- Job: mounts a stepper motor on its machine and carries the front bearing.
- Datum: mounting face z = 0 on the shaft axis, z into the motor.
- Machine: 85 mm square face, pilot 60 h8 x 2 high, four M6 on a 70 mm square, heads behind the flange.
- Bearing: 32 x 10 mm, front face at z = 4, held both ways; ring DIN 472 32 x 1.2.
- Shaft: 12 mm, with a retaining ring 18.2 mm across its ears at z = 3 to 4.
- Stator: front face at z = 18, bore 44 mm; the rotor starts at z = 22.5 and runs with a 0.12 mm gap.
- Coil ends: between radii 23.3 and 39.0, forward to z = 6.3.
- Four M4 tie bolts at (38, 25) and its quarter-turn copies; 8 mm heads, seated at z = 4, below the face.
- Loads on the bearing: 134 N radial, 264 N forward; reaction torque 4 N m.
- 5,000 a year.

The rotor's 0.12 mm gap decides this part: bearing seat and stator spigot must share one axis. I die-cast it in A380 and turn both from the same side. The spigot is 43.97 mm in the 44 mm bore and 2 mm long, so it stops 2.5 mm short of the rotor.

The forward load presses the bearing on a shoulder between 26 and 32 mm, 264 N on 273 mm², or about 1 MPa. A groove behind the bearing takes the ring.

The plate is 9 mm thick. Behind it the corners are notched to a 5.5 mm radius round each mounting hole, so a 10 mm M6 head fits. A 0.4 mm relief round the pilot makes the corners bear on the machine. Open pockets 4 mm deep sink the tie bolts' heads.

The coil room is cast 80 mm wide at its mouth. Eight ribs stiffen its floor, which is 4 mm thick and 3.6 mm behind the relief; they are 2 mm high and stay 0.3 mm below the coil carriers.

The part in FreeCAD (millimetres):

```python
"""Front shield."""

import FreeCAD as App
import Part
from FreeCAD import Vector
from math import cos, radians, sin, tan

FRAME = 85
EAR = 29.5                      # the corner notches begin this far from the middle
NOTCH_R, EAR_R = 5.5, 1.5
SCREW_OUT, SCREW_SIDE = 38, 25  # four of the eight ears take tie bolts, the other four are cored out
STOCK = 0.6                     # machining stock on the die castings
SHIELD_DRAFT = 1
CORE_DRAFT = 2
CHAMFER = 0.5
FRONT_L, PLATE_T, FLANGE_R = 18, 9, 7.5
MOUNT_SQUARE, MOUNT_D = 70, 6.5          # four M6 screws on a 99 circle
PILOT_D, PILOT_H, PILOT_RECESS_D = 59.98, 2, 50   # pilot 60 h8
RELIEF_ID, RELIEF_OD, RELIEF_DEPTH = 63, 79, 0.4
HEAD_SLOT_W, HEAD_SLOT_DEPTH = 9.5, 4
FRONT_WALL, SHAFT_HOLE_D = 4, 22
WINDING_ROOM_D = 80                      # room for the coil ends
RIBS, RIB_W, RIB_H = 8, 3, 2
TIE_CORE_D = 5.2
BEARING_OD = 32
BEARING_W = 10
SHOULDER_RELIEF_D, SHOULDER_RELIEF = 26, 0.5
BORE_GROOVE_D, BORE_GROOVE_W, BORE_RING_T = 33.7, 1.3, 1.2   # DIN 472, 32 x 1.2
BORE_D = 44
SPIGOT_D, SPIGOT_L, SPIGOT_RELIEF = BORE_D - 0.03, 2, 0.4   # the shield centres in the stator bore
Z_FRONT_BEARING = FRONT_WALL
Z_BORE_GROOVE = Z_FRONT_BEARING + BEARING_W + BORE_RING_T - BORE_GROOVE_W


def polar(angle, out, side=0):
    """The point that lies 'out' along a ray and 'side' to its left."""
    a = radians(angle)
    return out * cos(a) - side * sin(a), out * sin(a) + side * cos(a)


def lean(depth, angle):
    return depth * tan(radians(angle))


def four_ways(corners):
    """Corners (x, y[, radius]) of one quadrant, repeated round the axis."""
    return [(*polar(90 * k, c[0], c[1]), *c[2:]) for k in range(4) for c in corners]


TIE_LINES = four_ways([(SCREW_OUT, SCREW_SIDE)])        # tie bolts
HOUSING_LINES = four_ways([(SCREW_SIDE, SCREW_OUT)])    # the other four ears, without screws here
MOUNT_HOLES = four_ways([(MOUNT_SQUARE / 2, MOUNT_SQUARE / 2)])


def directions(corners, i):
    """Unit vectors of the sides that run into and out of corner i."""
    before, here, after = [Vector(c[0], c[1], 0) for c in (corners[i - 1], corners[i], corners[(i + 1) % len(corners)])]
    return (here - before).normalize(), (after - here).normalize()


def outline(corners, z=0):
    """A closed wire at height z from corners (x, y) or (x, y, radius)."""
    bends = []
    for i, c in enumerate(corners):
        p = Vector(c[0], c[1], z)
        r = c[2] if len(c) > 2 else 0
        if r:
            u, v = directions(corners, i)
            half = u.getAngle(v) / 2
            middle = p + (v - u).normalize() * (r / cos(half) - r)
            bends.append((p - u * (r * tan(half)), middle, p + v * (r * tan(half))))
        else:
            bends.append((p,))
    edges = []
    for i, bend in enumerate(bends):
        edges.append(Part.LineSegment(bends[i - 1][-1], bend[0]).toShape())
        if len(bend) == 3:
            edges.append(Part.Arc(*bend).toShape())
    return Part.Wire(edges)


def inset(corners, distance):
    """Right-angled corners (x, y, radius), counterclockwise, with every side moved inward."""
    moved = []
    for i, (x, y, r) in enumerate(corners):
        u, v = directions(corners, i)
        d = distance if u.cross(v).z > 0 else -distance
        shift = (v - u) * d
        moved.append((x + shift.x, y + shift.y, r - d if r else 0))
    return moved


def turned(profile):
    """A solid of revolution about z from corners (r, z) or (r, z, radius)."""
    face = Part.Face(outline(profile)).rotated(Vector(0, 0, 0), Vector(1, 0, 0), 90)
    return face.revolve(Vector(0, 0, 0), Vector(0, 0, 1), 360)


def drafted(corners, start, end, angle):
    """A prism on these corners from z = start to z = end, narrowing by its draft."""
    narrow = inset(corners, lean(abs(end - start), angle))
    return Part.makeLoft([outline(corners, start), outline(narrow, end)], True, True)


def box_corners(x0, x1, y0, y1, radius=0):
    return [(x0, y0, radius), (x1, y0, radius), (x1, y1, radius), (x0, y1, radius)]


def core_pin(d, mouth, tip, angle=CORE_DRAFT, radius=0):
    """The room that a drafted core pin leaves, d across at its mouth."""
    return turned([(0, mouth), (d / 2, mouth), (d / 2 - lean(abs(tip - mouth), angle), tip, radius), (0, tip)])


def frame_corners():
    """The square with four notched corners that stands behind the plate."""
    return four_ways([(FRAME / 2, EAR, EAR_R), (EAR, EAR, NOTCH_R), (EAR, FRAME / 2, EAR_R)])


def seat_cut(floor, mouth, hole_d, through):
    """What the lathe takes out of a bearing boss that opens toward +z or -z."""
    way = 1 if mouth > floor else -1
    r, relief = BEARING_OD / 2, floor - way * SHOULDER_RELIEF
    return turned([(0, through), (hole_d / 2, through), (hole_d / 2, relief), (SHOULDER_RELIEF_D / 2, relief), (SHOULDER_RELIEF_D / 2, floor), (r, floor),
                   (r, mouth - way * CHAMFER), (r + CHAMFER, mouth), (r + CHAMFER, mouth + way), (0, mouth + way)])


def spigot_cut(face, way, d, length, relief):
    """What the lathe takes off a joint face and the spigot that stands on it."""
    r, tip, far = d / 2, face + way * length, face + way * (length + 2)
    root = [(r + 2, face - way * relief), (r + 2, face)] if relief else []
    return turned([(0, far), (0, tip), (r - CHAMFER, tip), (r, tip - way * CHAMFER), (r, face - way * relief), *root, (FRAME, face), (FRAME, far)])


def around(shape, count):
    """Copies of a shape, evenly spaced round the z axis."""
    return [shape.rotated(Vector(0, 0, 0), Vector(0, 0, 1), 360 / count * k) for k in range(count)]


def placed(shape, points):
    """Copies of a shape at points (x, y)."""
    return [shape.translated(Vector(x, y, 0)) for x, y in points]


FLANGE_CORNERS = four_ways([(FRAME / 2, FRAME / 2, FLANGE_R)])


def head_pocket():
    r = HEAD_SLOT_W / 2
    return drafted(box_corners(SCREW_OUT - r, FRAME / 2 + r + 1, SCREW_SIDE - r, SCREW_SIDE + r, r - 0.3), -STOCK, HEAD_SLOT_DEPTH, 3)


def front_shield_casting():
    rim, tip = FRONT_L + STOCK, FRONT_L + SPIGOT_L + STOCK
    boss, seat, room = SPIGOT_D / 2 + 0.3, BEARING_OD / 2 - 0.3, WINDING_ROOM_D / 2
    shield = drafted(FLANGE_CORNERS, -STOCK, PLATE_T, SHIELD_DRAFT)
    shield = shield.fuse(drafted(frame_corners(), -STOCK, rim, SHIELD_DRAFT)).removeSplitter()
    # Room for the coil ends round the bearing boss, with ribs on its floor
    shield = shield.cut(turned([(0, rim), (room, rim), (room - lean(rim - FRONT_WALL, CORE_DRAFT), FRONT_WALL, 1.5), (0, FRONT_WALL)]))
    shield = shield.fuse(turned([(0, FRONT_WALL), (boss + 2.5, FRONT_WALL), (boss + lean(tip - FRONT_WALL, 1), FRONT_WALL + 1.5), (boss, tip), (0, tip)])).removeSplitter()
    rib = drafted(box_corners(boss - 1, room + 1, -RIB_W / 2, RIB_W / 2), FRONT_WALL, FRONT_WALL + RIB_H, 5)
    shield = shield.fuse(around(rib, RIBS)).removeSplitter()
    # Pilot ring, and the relief round it that lets the corners bear
    pilot_top = -PILOT_H - STOCK
    shield = shield.fuse(turned([(0, 0), (PILOT_D / 2 + 0.6, 0), (PILOT_D / 2 + 0.4, pilot_top), (0, pilot_top)])).removeSplitter()
    shield = shield.cut(core_pin(PILOT_RECESS_D, pilot_top, 0, 6, 0.8))
    shield = shield.cut(turned([(RELIEF_ID / 2, -STOCK), (RELIEF_OD / 2, -STOCK), (RELIEF_OD / 2 - 0.3, RELIEF_DEPTH), (RELIEF_ID / 2 + 0.3, RELIEF_DEPTH)]))
    shield = shield.cut(core_pin(2 * seat, tip, FRONT_WALL + STOCK, 1, 1))
    shield = shield.cut(core_pin(SHAFT_HOLE_D - 0.6, FRONT_WALL + STOCK, 0, 3))
    # Open pockets for the tie bolts' heads
    shield = shield.cut(around(head_pocket(), 4))
    shield = shield.cut(placed(core_pin(TIE_CORE_D, rim, HEAD_SLOT_DEPTH, 1.5), TIE_LINES))
    # the other four ears are cored out
    shield = shield.cut(placed(core_pin(TIE_CORE_D, rim, FRONT_WALL, CORE_DRAFT), HOUSING_LINES))
    shield = shield.cut(placed(core_pin(MOUNT_D - 0.5, PLATE_T, -STOCK, 3), MOUNT_HOLES))
    return shield


shield = front_shield_casting()
shield = shield.cut(spigot_cut(0, -1, PILOT_D, PILOT_H, 0))
shield = shield.cut(spigot_cut(FRONT_L, 1, SPIGOT_D, SPIGOT_L, SPIGOT_RELIEF))
shield = shield.cut(seat_cut(Z_FRONT_BEARING, FRONT_L + SPIGOT_L, SHAFT_HOLE_D, -1))
shield = shield.cut(Part.makeCylinder(BORE_GROOVE_D / 2, BORE_GROOVE_W, Vector(0, 0, Z_BORE_GROOVE)))
shield = shield.cut(placed(Part.makeCylinder(MOUNT_D / 2, PLATE_T), MOUNT_HOLES))

result = shield.removeSplitter()
Part.show(result)
```
